- Spacer on a lift's lower cross shaft; it keeps a gas strut's eye and a swinging arm apart.
- Shaft journal: 7.9 mm in diameter.
- From the crawler's centre plane, the eye's outer face is at 27 mm and the arm's inner face at 39.1 mm.
- The eye is 14 mm across. The arm has a bush of 10 mm outside diameter in its hole, and the spacer must bear on the arm's own metal round it.
- Eye and arm turn at different rates, through less than 45°. Side load is slight.
- It sits in dirty water without grease. 400 a year.

Both neighbours rub on this spacer and nobody will grease it, so I make it of acetal, which runs dry against stainless and doesn't corrode. It is turned, reamed and parted off in one set-up.

The length is 11.9 mm in a gap of 12.1, so neither the strut nor the arm is pinched. An 8 mm bore turns freely on the 7.9 mm journal. The outside is 12 mm: it has to reach past the 10 mm bush to touch the arm, and it stays inside the 14 mm eye. Chamfers of 0.3 mm break the outer edges.

The part in OpenSCAD (millimetres):

```openscad
// Strut sleeve.

$fn = 96;

OUTER_ARM_Y = 39.1;
PIN_D = 8;
STRUT_Y = 21;
STRUT_EYE_W = 6;

// Profile of a bush whose outer edges are chamfered, revolved about Z.
module tube(bore, outside, z0, z1, edge = 0.3) {
    rotate_extrude()
        polygon([
            [bore / 2, z0],
            [outside / 2 - edge, z0],
            [outside / 2, z0 + edge],
            [outside / 2, z1 - edge],
            [outside / 2 - edge, z1],
            [bore / 2, z1]
        ]);
}

tube(PIN_D, 12, STRUT_Y + STRUT_EYE_W + 0.1, OUTER_ARM_Y - 0.1);
```
